This wheel belongs to a light toy car. A motor shaft rubs on top of its tyre and turns it; the wheel turns with its axle.

Measured from the tyre's middle plane, outward positive, in mm:

- Tyre: a silicone ring, 4.4 wide, 31.9 bore and 37 outside when free. It must not creep off sideways.
- Axle: steel, 2.0 in diameter, knurled to 2.1 over its last 6.5. It enters from the inside, and its tip must stop at +1.05.
- A fixed face 5.4 across stands at -6.25; leave 0.25 of play to it.
- Motor shaft: 2 in diameter, 19.35 from the wheel's axis, reaching from the inside out to +1.7. The axle is sprung, and the wheel can rise 0.85 nearer to the shaft. Nothing but the tyre may touch it.
- More than 5 from the axis, stay outboard of -5. The outer end stays within +9.
- Loads at the rim: 25 N upward, 8 N inward.

We need 20,000 a year.

I mould the wheel in PP, which is tough enough to take a pressed-in knurled axle without cracking.

The rim is 32.6 mm across, so the tyre stretches by 0.7 mm and grips. Four lugs on each face, 34.4 mm across, hold it sideways, and the inner ones still pass 1.15 mm under the motor shaft, and 0.3 mm under it when a knock lifts the wheel by the full 0.85 mm. The lugs of one face stand between those of the other, so two plain mould halves can form them without slides.

The hub reaches inward to -6, which leaves the 0.25 mm of play. Its 1.97 mm bore grips about 6.2 mm of axle, and a shoulder at +1.05 stops the tip, so the press sets the end play by itself. A 1 mm hole through the shoulder lets the air out.

A 1.4 mm web joins hub and rim, with four ribs 2 mm high on its inner face against the sideways load.

The model, in FreeCAD:

```python
"""Wheel. The outer face looks along +z; z = 0 is the middle of the tyre."""

import math
import FreeCAD as App
import Part
from FreeCAD import Vector

DRAFT = 1
SLOPE = math.tan(math.radians(DRAFT))
ROOT_R = 0.4  # inside corners of the mouldings
TYRE_W = 4.4
WHEEL_Y = 40.3  # middle of the tyre, from the car's middle; INNER_WEB_Y and AXLE_Y count from there too
RIM_D, RIM_WALL = 32.6, 1.2
LUG_D, LUG_T, LUG_ANGLE, LUGS = 34.4, 0.9, 36, 4
WHEEL_W = TYRE_W + 2 * LUG_T
DISH, WEB_T = 1, 1.4
HUB_D, HUB_BORE, HUB_OUT = 4.6, 1.97, 3.5
HUB_IN_D, HUB_IN = 5.4, 6  # the inner hub grips 6.2 of the axle, with a hoop stress of 16 MPa in its PP
HUB_LEAD, HUB_STOP_T, HUB_VENT = 0.5, 0.7, 1  # the axle is pressed in as far as a shoulder, which sets the end play
RIM_DRAFT = 0.06
SPOKE_T, SPOKE_H = 0.9, 2  # ribs on the inner face
AXLE_L = 25
AXLE_END_PLAY = 0.25
INNER_WEB_Y = 17.5
INNER_WEB_T = 1.8
AXLE_Y = INNER_WEB_Y - INNER_WEB_T / 2 - AXLE_END_PLAY
HUB_STOP = AXLE_Y + AXLE_L - WHEEL_Y

ORIGIN, Z_AXIS = Vector(0, 0, 0), Vector(0, 0, 1)


def revolved(points, angle=360):
    """A section, given as (radius, z) points, turned about the axle."""
    section = Part.makePolygon([Vector(r, 0, z) for r, z in points + points[:1]])
    return Part.Face(section).revolve(ORIGIN, Z_AXIS, angle)


def lug_sectors(outer, points):
    """The lugs of one face; those of the other stand between them, so that two plates mould the wheel."""
    lug = revolved(points, LUG_ANGLE)
    start = (180 / LUGS if outer else 0) - LUG_ANGLE / 2
    return [lug.rotated(ORIGIN, Z_AXIS, start + i * 360 / LUGS) for i in range(LUGS)]


face, rim, hub, bore = WHEEL_W / 2, RIM_D / 2, HUB_D / 2, HUB_BORE / 2
web_out, web_in = face - DISH, face - DISH - WEB_T
inside = rim - RIM_WALL

wheel = revolved([
    (bore + 0.05, HUB_OUT), (bore, HUB_STOP + HUB_STOP_T), (HUB_VENT / 2, HUB_STOP + HUB_STOP_T), (HUB_VENT / 2, HUB_STOP), (bore, HUB_STOP),
    (bore, HUB_LEAD - HUB_IN), (bore + 0.3, -HUB_IN), (HUB_IN_D / 2, -HUB_IN),
    (HUB_IN_D / 2 + (web_in + HUB_IN) * SLOPE, web_in), (inside - (web_in + face) * SLOPE, web_in), (inside, -face), (rim, -face),
    (rim, -TYRE_W / 2), (rim - RIM_DRAFT, face), (inside + 0.3, face), (inside - 0.3, web_out), (hub + 0.1, web_out), (hub, HUB_OUT),
])
corners = [e for e in wheel.Edges if isinstance(e.Curve, Part.Circle)
           and web_in - 0.1 < e.CenterOfMass.z < web_out + 0.1 and hub < e.Curve.Radius < rim]
wheel = wheel.makeFillet(ROOT_R, corners)

# behind the outer lugs the rim's draft runs the other way
outer_lugs = lug_sectors(True, [
    (rim - 0.5, -face), (rim - 0.01, -face), (rim + RIM_DRAFT, TYRE_W / 2),
    (LUG_D / 2, TYRE_W / 2), (LUG_D / 2, face), (rim - 0.5, face),
])
inner_lugs = lug_sectors(False, [
    (rim - 0.5, -face), (LUG_D / 2, -face), (LUG_D / 2, -TYRE_W / 2), (rim - 0.5, -TYRE_W / 2),
])

outlines = []
for z, inset in ((web_in, 0), (web_in - SPOKE_H, SPOKE_H * SLOPE)):
    x1, x2 = hub - 0.5 + inset, inside + 0.5 - inset
    y = SPOKE_T / 2 + SPOKE_H * SLOPE - inset
    outlines.append(Part.makePolygon([Vector(x1, -y, z), Vector(x2, -y, z), Vector(x2, y, z), Vector(x1, y, z), Vector(x1, -y, z)]))
spoke = Part.makeLoft(outlines, True, True)
spokes = [spoke.rotated(ORIGIN, Z_AXIS, i * 360 / LUGS) for i in range(LUGS)]

wheel = wheel.multiFuse(outer_lugs + inner_lugs + spokes).removeSplitter()
roots = [e for e in wheel.Edges if isinstance(e.Curve, Part.Line)
         and all(abs(v.Z - web_in) < 0.01 for v in e.Vertexes)]
wheel = wheel.makeFillet(SPOKE_T / 4, roots)

result = wheel
Part.show(result)
```
